Please draw the top cover of the robot's head. No screw may show, and technicians must be able to take it off. The rear cover below it goes on afterwards, so there is access from behind and below until then.

Heights count from the nodding axis, in the head's middle plane.
- Lower covers: their upper edge rises from about 97 mm at 30 ahead to 113 mm at the back, 100 behind. The head is 156 mm wide there.
- Visor: closes the front. Its top edge climbs from 98 mm at the face to 110 mm on the sides, 18 ahead.
- Shelf: a 3 mm metal plate inside the head, top face at 47 mm. It has 3.4 mm holes at 38 behind, 50 to each side, and at 70 behind in the middle.

Tenants will lean a hand on the head, up to 50 N from any side. Fifty a year, painted to match the body.

The only firm ground is the shelf, some 60 mm below this cover's edge. So the crown stands on three legs of its own. Tapping screws of 2.9 mm go up through the shelf into the legs, out of sight, and the rear cover then closes the access.

A dome with long legs inside would need a costly mould for fifty copies. Sintered PA12 makes it in one piece, ready for paint.

The shell is 2 mm thick and rises to 180 mm. Its lower edge follows the covers below with a 0.5 mm seam, and is cut away at the front for the visor. That cut keeps the same 0.5 mm off the visor: with no gap, paint and the spread of sintering would make the two edges foul each other. The legs are 8 mm thick with 2.3 mm pilot holes. They run some 113 mm up to the dome. A sideways push of 50 N puts about 17 N on each. Held at both ends, a leg then sees 17 × 113 / (2 × 50) = 19 MPa, under half of what the nylon bears, but on its legs alone the crown would give way by some 6 mm. That is three times the wall: its edge would slide off the covers below, and could nip a finger as it springs back. So the lower edge has a lip on the inside, 2 mm thick, that reaches 5 mm down behind the lower covers and the visor with 0.5 mm of play. The lower covers are screwed to the same shelf and the visor is glued to the front one. Where the lip bears, the crown's edge can therefore pass theirs by 0.5 mm at most, a quarter of the wall; if they give a little there, they move along with it. On the opposite side their give adds to the 0.5 mm, and with more than 1.5 mm of it the edge would still slide off the wall. So the first head must be pushed with 50 N from each side, and the step at the seam measured, before the rest are printed. Behind the visor the lip stands free for 6 mm. Should all 50 N bear on 20 mm of its length, it sees 50 × 6 × 6 / (20 × 2 × 2) = 22.5 MPa, more than a leg but still under half of what the nylon bears. With the rear cover and the screws out, the crown comes off backward and up, clear of the visor.

The part in CadQuery (millimetres):

```python
"""Crown."""

import math
import cadquery as cq

WALL = 2
SEAM = 0.5
HEAD_ROWS = ((-27, 33, -84, 30, 2.3, 0, 0.2), (-12, 42, -86, 48, 2.3, 0, 0.2), (7, 52, -87, 66, 2.3, 0, 0.2), (19, 60, -88, 77, 2.3, 0, 0.2), (27, 69, -95, 83, 2.4, 0, 0.2),
             (46, 75, -97, 93, 2.4, 0, 0.18), (74, 77, -98, 99, 2.4, 0, 0.15), (108, 78, -99, 100, 2.4, 0, 0.12), (120, 78, -95, 98, 2.4, 0, 0.1), (130, 76, -87, 95, 2.3, 0, 0.08),
             (143, 71, -80, 88, 2.3, 0, 0.05), (160, 59, -64, 73, 2.2, 0, 0.02), (173, 37, -38, 49, 2.1), (179, 14, -10, 22, 2), (180, 5, 0, 12, 2))
VISOR_OUTLINE = ((-110, 96), (-18, 110, 3), (-42, 82, 40), (-50, 25, 20), (-110, 7))
LIP_OUTLINE = ((-110, 91), (-24, 104), (-24, 94), (120, 111), (120, 120), (0, 106), (-18, 114), (-110, 100))  # from 5 below the crown's edge to the top of the lip's root
SHELF_Z, SHELF_T = 44, 3


def eased(rows, count):
    """Rows at even steps, on curves through the given rows that never overshoot."""
    rows = [(*row, 0, 0)[:7] for row in rows]
    steps = [math.hypot(b[0] - a[0], max(abs(v - u) for u, v in zip(a[1:4], b[1:4]))) ** 0.7 for a, b in zip(rows, rows[1:])]
    rates = [[(v - u) / h for u, v in zip(a, b)] for a, b, h in zip(rows, rows[1:], steps)]
    slopes = [rates[0], *([2 * p * q / (p + q) if p * q > 0 else 0 for p, q in zip(a, b)] for a, b in zip(rates, rates[1:])), rates[-1]]
    run = [sum(steps[:i]) for i in range(len(steps) + 1)]
    for i in range(count):
        s = run[-1] * i / (count - 1)
        k = min(sum(r <= s for r in run), len(steps)) - 1
        t, h = (s - run[k]) / steps[k], steps[k]
        yield [(1 + 2 * t) * (1 - t) ** 2 * a + t * (1 - t) ** 2 * h * p + t * t * (3 - 2 * t) * b + t * t * (t - 1) * h * q for a, b, p, q in zip(rows[k], rows[k + 1], slopes[k], slopes[k + 1])]


def girth(z, half, front, back, fullness, shift, slope, count=32):
    """Points round one row."""
    points = []
    for k in range(count):
        c, s = math.cos(2 * math.pi * (k + 5) / count), math.sin(2 * math.pi * (k + 5) / count)
        reach = (abs(c) ** fullness + abs(s) ** fullness) ** (-1 / fullness)
        y = (front + back) / 2 + (back - front) / 2 * s * reach
        points.append(cq.Vector(shift + half * c * reach, y, z + slope * y))
    return points


def skin(rows, inset=0):
    """The smooth solid through the rows; with an inset, the room inside a wall of that thickness."""
    fine = list(eased(rows, min(2 * len(rows), 34)))
    net, wires = [girth(*row) for row in fine], []
    for i, ring in enumerate(net):
        below, above = net[max(i - 1, 0)], net[min(i + 1, len(net) - 1)]
        points = [p - (ring[(j + 1) % len(ring)] - ring[j - 1]).cross(above[j] - below[j]).normalized() * inset for j, p in enumerate(ring)]
        if i in (0, len(net) - 1):
            slope = fine[i][6]
            level = sum(p.z - slope * p.y for p in points) / len(points)
            points = [cq.Vector(p.x, p.y, level + slope * p.y) for p in points]
        edge = cq.Edge.makeSpline(points, periodic=True, parameters=list(range(len(points) + 1)))
        wires.append(cq.Wire.assembleEdges([edge]))
    return cq.Workplane(obj=cq.Solid.makeLoft(wires))


def prism(points):
    """A side outline (y, z), right across the head."""
    return cq.Workplane("YZ").workplane(offset=-90).polyline(points).close().extrude(180)


def visor_zone(grow):
    """Grows back and up, where the crown meets the visor."""
    corners = [(y + 2.5 * grow, z + 1.4 * grow, *(r + grow for r in rest)) for y, z, *rest in VISOR_OUTLINE]
    zone = prism([corner[:2] for corner in corners])
    for y, z, *rest in corners:
        if rest:
            zone = zone.edges(cq.selectors.NearestToPointSelector((0, y, z))).fillet(rest[0])
    return zone


def crown_zone(grow):
    return prism([(-120, 80), (-30, 98 - grow), (120, 116 - grow), (120, 200), (-120, 200)])


CROWN_SCREWS = [(-50, 38), (50, 38), (0, 70)]  # TAPPING 2.9x13, from below through the shelf


def rods(d, z0, z1):
    """Upright rods on the axes of the crown's screws."""
    return cq.Workplane("XY", origin=(0, 0, z0)).pushPoints(CROWN_SCREWS).circle(d / 2).extrude(z1 - z0)


BOSS_Z = SHELF_Z + SHELF_T
room = skin(HEAD_ROWS, WALL).cut(rods(8, BOSS_Z, BOSS_Z + 140))
dome = (
    skin(HEAD_ROWS)
    .cut(room)
    .cut(rods(2.3, BOSS_Z, SHELF_Z + 14))  # pilot holes
    .intersect(crown_zone(0).union(rods(11, SHELF_Z + 2, SHELF_Z + 80)))
    .cut(visor_zone(SEAM))
)

crown = (
    skin(HEAD_ROWS, WALL / 2)  # the lip's root, let into the dome's wall just above its edge
    .intersect(crown_zone(-SEAM))
    .cut(visor_zone(2 * SEAM))
    .union(skin(HEAD_ROWS, WALL + SEAM))  # the lip itself, with play inside the lower covers and the visor
    .intersect(prism(LIP_OUTLINE))
    .cut(skin(HEAD_ROWS, 2 * WALL + SEAM))
    .union(dome)
)
result = crown
```
